Each wheel of a rail-guided pallet shuttle is a plastic tyre on a stiff centre. Design the centre.

Measured outward from the tyre's inner face:
- The axle has a 30 mm ground seat from −18, where its shoulder is, to +18, with an 8 mm wide key 28 mm long.
- A frame plate stands at −23.
- An M10 end screw clamps the part to the axle through a disc 44 across and 5 thick; the screw's head is 6.4 high. Nothing may stand out past +32.
- The tyre is 100 across and 32 wide, with a 76 mm bore. From 0 to 8 an inward web narrows it to 50.1, with six 6.2 mm holes on a 63 mm circle.
- M6 × 25 screws enter from the inner side, through a 4 mm ring and the web.

Load 4.3 kN; drive torque 35 N m peak. Dry, dusty halls. 600 a year.

The tyre is softer than steel, so the hub should back it over all the width that the web leaves free. Its rim is therefore 76.08 mm across from 8 to 32, a light press in the tyre's bore.

All the main faces are round, so it is turned from C45 bar. The bore, the 50 mm boss, the shoulder that the web lies against and the rim, which centres the tyre, are cut in one chucking and run true to each other. The keyway is then broached.

The boss reaches back to the axle's shoulder at −18, 5 mm clear of the frame plate. The bore ends at +19, 1 mm past the axle, so the end disc presses on the hub and not on the axle. A recess 46 across and 13 deep takes the disc and the screw's head, which ends at 30.4.

Six M6 holes, with 15 mm of thread, take the 13 mm of screw that passes the ring and web. They stop 3.5 mm short of the outer face.

The part in build123d (millimetres):

```python
"""Wheel hub."""

import math
from collections import namedtuple
from build123d import *

WHEEL_W = 32
RIM_D = 76
RIM_PRESS = 0.08
TYRE_WEB = 8
TYRE_PCD = 63
TYRE_BOLT_COUNT = 6
TYRE_TAP = 15
WHEEL_BORE, BOSS_D, BOSS_L, RECESS_D, RECESS = 30, 50, 18, 46, 13  # the disc clamps the hub against the axle's shoulder, 5 clear of the side plate
Key = namedtuple("Key", "wide high deep long")  # DIN 6885 A; deep: in the shaft
WHEEL_KEY = Key(8, 7, 4, 28)
PITCH = {3: 0.5, 4: 0.7, 5: 0.8, 6: 1, 7: 0.75, 8: 1.25, 10: 1.5, 12: 1.75, 14: 2}


def outline(corners):
    """A face through corners (x, y) or (x, y, radius)."""
    if sum(a[0] * b[1] - a[1] * b[0] for a, b in zip(corners, [*corners[1:], corners[0]])) < 0:
        corners = corners[::-1]
    with BuildSketch(mode=Mode.PRIVATE) as face:
        Polygon(*[c[:2] for c in corners], align=None)
        for x, y, *radius in corners:
            if radius and radius[0]:
                fillet(face.vertices().sort_by_distance((x, y, 0))[0], radius[0])
    return face.sketch


def turned(profile):
    """A solid of revolution about z, from corners (radius, z) or (radius, z, fillet)."""
    with BuildPart(mode=Mode.PRIVATE) as body:
        with BuildSketch(Plane.XZ):
            add(outline(profile))
        revolve(axis=Axis.Z)
    return body.part


def keyway_top(bore, key):
    return bore / 2 + key.high - key.deep + 0.3


def tapped(thread, deep):
    """What a tap and its drill take out, down from z = 0."""
    core, end = (thread - PITCH[thread]) / 2, -deep - 4 * PITCH[thread]
    return turned([(0, 0), (thread / 2, 0), (thread / 2, -deep), (core, -deep), (core, end), (0, end - core * math.tan(math.radians(31)))])


TYRE_BOLTS = [place.position for place in PolarLocations(TYRE_PCD / 2, TYRE_BOLT_COUNT)]

bore, boss, rim, floor, hole = WHEEL_BORE / 2, BOSS_D / 2, (RIM_D + RIM_PRESS) / 2, WHEEL_W - RECESS, tapped(6, TYRE_TAP)
with BuildPart() as hub:
    add(turned([(bore + 1, -BOSS_L), (boss - 0.5, -BOSS_L), (boss, 0.5 - BOSS_L), (boss, TYRE_WEB), (rim - 1, TYRE_WEB), (rim, TYRE_WEB + 1), (rim, WHEEL_W - 0.5), (rim - 0.5, WHEEL_W),
                (RECESS_D / 2, WHEEL_W), (RECESS_D / 2, floor), (bore, floor), (bore, 1 - BOSS_L)]))
    Box(keyway_top(WHEEL_BORE, WHEEL_KEY), WHEEL_KEY.wide, 3 * WHEEL_W, align=(Align.MIN, Align.CENTER, Align.CENTER), mode=Mode.SUBTRACT)
    with Locations([Location((p.X, p.Y, TYRE_WEB), (180, 0, 0)) for p in TYRE_BOLTS]):
        add(hole, mode=Mode.SUBTRACT)

result = hub.part
```
